- Shuts the open end of a robotic mower's battery compartment against rain. The owner takes it off by hand, without tools, to change the battery.
- Datum: the compartment's mouth. Outside, the mouth is 87.8 × 62.9 mm with corners of about 4 mm, and widens by 0.6 mm over the next 25 mm.
- Only the first 7.3 mm of that outside is plain; a raised pad follows.
- The battery stands 10 mm out of the mouth. There it is 80 mm wide, and about 56 mm high with its latch.
- A closed hatch leaves 22 mm behind the mouth at mid-height, but only about 14 mm at its top corners.
- Outdoors, IP45 with the hatch shut; pulled off perhaps weekly.
- 30,000 a year.

A part that covers, grips and comes off by hand can be one piece of rubber. EPDM resists weather and ozone, and it is pressed in a shut mould that parts at the lip.

The cap is a 2 mm thick cup pushed over the outside of the mouth. Its lip reaches 7 mm along the compartment and stops short of the raised pad. Over most of that length its inside is 0.3 to 0.4 mm smaller on each side than the plastic, so the rubber stretches by about 1%. That presses it on at the corners, but a stretched band hardly presses on flat sides: there the lip only laps the plastic and doesn't seal, and water on top of the compartment can creep in under its open edge. The shut hatch has to keep rain and jets off it, yet two slots 1.2 mm wide, beside the hatch's catch, lie right over the lip. A hose test with the hatch shut must show that the compartment stays dry. The last 1.5 mm flares open to start it over the edge.

The cup ends 12.8 mm behind the mouth and clears the battery by 0.8 mm. Its sides taper inward there.

A tab 20 mm wide and 2.5 mm thick stands out 8 mm for the fingers, and still fits in front of the closed hatch.

The part in build123d (millimetres):

```python
"""Battery cap, drawn where it sits on the mower: the origin lies on the ground under the middle of the drive axle, z is up, the nose points to -y, and the mouth of the compartment, or bay, is the plane y = 84."""

import math
from build123d import *

LID_Z = 142.5
BAY_X = 44.2
BAY_Y = (-38.5, 84)
BAY_TOP = 206
CAP_Y = (77, 96.8)


def tan(degrees):
    return math.tan(math.radians(degrees))


def rect(x0, x1, y0, y1, r=0):
    return [(x0, y0, r), (x1, y0, r), (x1, y1, r), (x0, y1, r)]


def outline(corners, z=0, grow=0, least=0.3):
    """A closed wire through corners (x, y, radius) at height z, moved outward by grow; no radius shrinks below least."""
    spots = [Vector(c[0], c[1], z) for c in corners]
    sense = math.copysign(1, sum(a.cross(b).Z for a, b in zip(spots, spots[1:] + spots[:1])))
    turns = []
    for k, here in enumerate(spots):
        come, go = (here - spots[k - 1]).normalized(), (spots[(k + 1) % len(spots)] - here).normalized()
        angle = math.atan2(come.cross(go).Z, come.dot(go))
        here += Vector((come + go).Y, -(come + go).X) * (sense * grow / (1 + come.dot(go)))
        r = corners[k][2] if len(corners[k]) > 2 else 0
        r = r and max(r + grow * sense * math.copysign(1, angle), least)
        cut = r * abs(math.tan(angle / 2))
        turns.append((here - come * cut, r and here + (go - come).normalized() * (r / math.cos(angle / 2) - r), here + go * cut))
    edges = []
    for (a, middle, b), (onward, _, _) in zip(turns, turns[1:] + turns[:1]):
        edges += [Edge.make_three_point_arc(a, middle, b)] if (a - b).length > 1e-6 else []
        edges.append(Edge.make_line(b, onward))
    return Wire(edges)


def side_face(a, b):
    """The face between two edges: a plane or a cone where they allow it."""
    if a.geom_type == GeomType.LINE and (a % 0).cross(b % 0).length < 1e-9:
        return Face(Wire.make_polygon([a @ 0, a @ 1, b @ 1, b @ 0]))
    if a.geom_type == GeomType.CIRCLE and (a.arc_center - b.arc_center).cross(a.normal()).length < 1e-7:
        return Face.revolve(Edge.make_line(a @ 0, b @ 0), math.degrees(a.length / a.radius), Axis(a.arc_center, a.normal()))
    return Face.make_surface_from_curves(a, b)


def stepped(corners, levels, plane=Plane.XY, least=0.3):
    """A solid through one outline at several (z, grow)."""
    wires = [outline(corners, z, grow, least) for z, grow in levels]
    sides = [side_face(a, b) for low, high in zip(wires, wires[1:]) for a, b in zip(low.edges(), high.edges())]
    return plane * Solid(Shell([Face(wires[0]), *sides, Face(wires[-1])])).fix()


def block(corners, z0, z1, draft=1, grow=0, plane=Plane.XY):
    """The outline at z0, drawn to z1 and narrowing by the draft."""
    if not draft:
        return plane * Solid.extrude(Face(outline(corners, z0, grow)), (0, 0, z1 - z0))
    return stepped(corners, [(z0, grow), (z1, grow - abs(z1 - z0) * tan(draft))], plane)


FRONT = Plane(origin=(0, 0, 0), x_dir=(1, 0, 0), z_dir=(0, -1, 0))  # sketch x, z; heights run toward the nose


def cap_form(sink=0):
    """The cap that is pushed over the bay's mouth, sink under its outside."""
    lip, back = CAP_Y
    return stepped(rect(-BAY_X, BAY_X, LID_Z, BAY_TOP, 4), [(sink - back, -1.3 - sink * 0.9), (-BAY_Y[1] - 1, 1.3 - sink), (-lip - 1.5, 1.4 - sink), (sink / 2 - lip, 1.45 - sink / 2)], FRONT)


with BuildPart() as cap:
    add([cap_form(), block(rect(-10, 10, 159, 161.5, 1), 1 - CAP_Y[1], -CAP_Y[1] - 8, 2, 0, FRONT)])  # with a tab to pull it by
    add(cap_form(2), mode=Mode.SUBTRACT)

result = cap.part
```
